A microscope stage, pushed home by hand, meets a sprung lever on the wafer loader beside it. This part is what the stage's edge touches.
- Seat: upright steel post, 6 mm across, ending in a shoulder (z 0) with a spigot 4.5 mm across and 8 mm high. The spigot's M2.5 thread takes a pan-head screw, head 5 mm across and 2 mm high.
- Contact: the stage's edge, 4.5 mm above the shoulder, pressing sideways with up to 10 N.
- The lever tilts by 4°, and the stage may slide along it; neither may be marked.
- Nothing may stand above z 12.
- It should be easy to see against a grey machine.
- Wiped with isopropanol; 200 a year.

To spare the stage's edge I let the tip roll instead of rub. It is a plain roller of acetal, which runs dry on the steel spigot and is softer than any metal stage. Teal rod makes it visible without paint.

The roller is 10.5 mm across and 10 mm high, so the stage meets it near mid-height. Its 4.6 mm bore turns on the spigot with 0.1 mm of play and leaves a wall of almost 3 mm, ample for 10 N.

A recess in the top, 6.5 mm across and 2.2 mm deep, takes an M2.5 washer, 6 mm across and 0.5 mm thick, under the screw's head. Its floor lies 0.2 mm below the spigot's end, so the screw clamps the washer to the spigot and leaves the roller 0.2 mm of end play; in a recess 2 mm deep it would clamp the roller. The head alone would overlap the bore by only 0.2 mm all round. That is not enough to keep the roller on: a head may measure only 4.7 mm, which leaves 0.05 mm, and a bore drilled 0.1 mm too large would slip over it. The washer overlaps the bore by 0.7 mm and lifts the head's top to z 10.5, still below 12.

Both outer edges have 0.5 mm chamfers. Turning and drilling finish it.

CAD program (build123d, mm):

```python
"""Lever tip."""

from build123d import *

UP = (0, 0, 1)
CUT = Mode.SUBTRACT
LOW = (Align.CENTER, Align.CENTER, Align.MIN)
EDGE = 0.5
ROLLER_D = 10.5
ROLLER_H = 10
ROLLER_BORE = 4.6
ROLLER_RECESS = 6.5  # for an M2.5 washer under the screw's head
ROLLER_SUNK = 2  # from the top down to the spigot's end
END_PLAY = 0.2  # between roller and washer


def facing(points, way=UP):
    return [Plane(p, z_dir=way).location for p in points]


def pins(points, way, d, length, mode=Mode.ADD):
    with Locations(*facing(points, way)):
        Cylinder(d / 2, length, align=LOW, mode=mode)


def disc(d, z0, z1, mode=Mode.ADD):
    pins([(0, 0, z0)], UP, d, z1 - z0, mode)


with BuildPart() as tip:
    disc(ROLLER_D, 0, ROLLER_H)
    chamfer(tip.edges().filter_by(GeomType.CIRCLE), EDGE)
    disc(ROLLER_BORE, 0, ROLLER_H, CUT)
    disc(ROLLER_RECESS, ROLLER_H - ROLLER_SUNK - END_PLAY, ROLLER_H, CUT)

result = tip.part
```
